Two rows of twelve rollers meet end to end in the middle of a cargo deck, and this piece carries their inner bearings. Datum: deck centre, on top of the frame's members.

Rollers are spaced 214.3 mm apart, symmetrically about the datum. Their bearings sit 26 mm either side of the middle line, with axes 62.9 mm up. Each housing has its axis 42.9 above its foot, a foot at most 165 x 48 mm, and two holes or slots 17 mm wide, 121 apart. Midway between rollers stands a deck plank, 44 wide at its base, with one 9 mm hole on the middle line.

Below are a cross member 60 mm wide along the middle line and lengthwise beams 100 wide at 544 and 1,190 mm. An outermost housing presses down with 18 kN. Forty a year; wet, outdoor use.

Axis height less housing height leaves exactly 20 mm, so I use 20 mm flat bar in S355. It is 100 wide: the two rows of feet reach 50 mm either side of the middle. It is 2,524 long, which carries it just past the outermost feet at 1,261 mm.

The frame does the bending work. The bearing line lies over the side walls of the cross member, and the outermost housings stand over the long beams. The bar mainly has to hold threads.

There are 48 holes tapped M14 for the housings and 11 tapped M8 for the planks. An M14 bolt in a 17 mm opening lets each housing settle 1.5 mm along its roller. The bar is sawn and welded down first, then drilled and tapped, so that welding cannot pull the pattern out of place.

The model, in build123d:

```python
"""Centre rail. z = 0 is its top face, 20 above the datum on the frame's members; x runs along it."""

from build123d import *

SIDES = (1, -1)
ROLLERS = 12
CHAIN_PITCH = 15.875
ROLLER_SPAN = 13.5
ROLLER_PITCH = ROLLER_SPAN * CHAIN_PITCH
ROLLER_X = [(k - (ROLLERS - 1) / 2) * ROLLER_PITCH for k in range(ROLLERS)]
PLANK_X = [x + ROLLER_PITCH / 2 for x in ROLLER_X[:-1]]
BEARING_Y = (26, 1685)
BLOCK_BOLTS = 121
RAIL_T, RAIL_END = 20, 1262  # the rollers, which sag 6 at most, pass 12.9 over the beams


def block(x, y, z, mode=Mode.ADD):
    """A box between two limits on each axis."""
    with Locations((min(x), min(y), min(z))):
        Box(abs(x[1] - x[0]), abs(y[1] - y[0]), abs(z[1] - z[0]), align=Align.MIN, mode=mode)


def boss(d, z0, z1, points=((0, 0),), plane=Plane.XY, mode=Mode.ADD):
    """Cylinders from z0 to z1 above points of a plane."""
    with Locations(*[plane.location * Pos(x, y, (z0 + z1) / 2) for x, y in points]):
        Cylinder(d / 2, abs(z1 - z0), mode=mode)


def bore(d, z0, z1, points=((0, 0),), plane=Plane.XY):
    boss(d, z0, z1, points, plane, Mode.SUBTRACT)


width = 100
rows = (-BEARING_Y[0], BEARING_Y[0])

with BuildPart() as part:
    block((-RAIL_END, RAIL_END), (-width / 2, width / 2), (-RAIL_T, 0))
    bore(14, -RAIL_T, 0, [(x + s * BLOCK_BOLTS / 2, y) for x in ROLLER_X for s in SIDES for y in rows])
    bore(8, -RAIL_T, 0, [(x, 0) for x in PLANK_X])

result = part.part
```
